A hardened quill, 74.96 mm in diameter, slides 25 mm in and out of a punch press spindle about once per tool change, and this part guides it at the nose end. It sits in an 85 mm bore, between a shoulder at 0 and a pressed-in wiper at 18 mm. Grease arrives through one 2.5 mm hole in the housing, 14 mm from the shoulder, at any angle to the part. With all torque on one side of the nose, the quill presses sideways with up to 2.3 kN while standing still. The part must come out by hand when worn, and its bore may not need finishing after fitting. We need 150 a year.

CuSn12 bronze runs well against a hard quill with little grease. The bush is turned from tube, with outside and bore in one chucking so that they are concentric.

The outside is 84.98 mm, a slip fit. A press fit would close the bore, which would then need reaming, and the bush could not be drawn by hand. The 75 mm bore leaves 0.04 mm of play.

The bore guides over 12 mm: 2,300 / (75 × 12) = 2.6 MPa, which is low for this bronze. The last 5 mm opens to 79 mm as a grease pocket next to the wiper. A groove 4 mm wide round the outside meets the housing's hole at any angle, and two 2.5 mm cross holes lead from it into the pocket.

CAD program (OpenSCAD, mm):

```openscad
// Front bush.

$fn = 180;

EDGE = 0.5;
SLIP_FIT = 0.02;
POCKET_D = 79;
POCKET_L = 5;
FEED_D = 2.5;
FEED_GROOVE_D = 83;
FEED_GROOVE_W = 4;
QUILL_D = 75;
BUSH_D = 85;  // front bush, between a shoulder and the wiper
BUSH_L = 18;

OUTSIDE_R = (BUSH_D - SLIP_FIT) / 2;
POCKET_AT = BUSH_L - POCKET_L;
FEED_AT = POCKET_AT + FEED_D / 2 + 0.25;
EPS = 0.1;

// The face to revolve: between the outside and the bore.
module half_section() {
    polygon([
        // outside, with a chamfer at each end
        [OUTSIDE_R - EDGE, 0],
        [OUTSIDE_R, EDGE],
        [OUTSIDE_R, BUSH_L - EDGE],
        [OUTSIDE_R - EDGE, BUSH_L],
        // pocket
        [POCKET_D / 2, BUSH_L],
        [POCKET_D / 2, POCKET_AT],
        // bore, opened at each end
        [QUILL_D / 2 + EDGE, POCKET_AT],
        [QUILL_D / 2, POCKET_AT - EDGE],
        [QUILL_D / 2, EDGE],
        [QUILL_D / 2 + EDGE, 0]
    ]);
}

module outer_groove(d, z, width) {
    translate([d / 2, z])
        square([OUTSIDE_R - d / 2 + EPS, width]);
}

difference() {
    rotate_extrude()
        difference() {
            half_section();
            outer_groove(FEED_GROOVE_D, FEED_AT - FEED_GROOVE_W / 2, FEED_GROOVE_W);
        }

    // feed holes, through both sides
    translate([0, 0, FEED_AT])
        rotate([0, 90, 0])
            cylinder(d = FEED_D, h = BUSH_D + 2 * EPS, center = true);
}
```
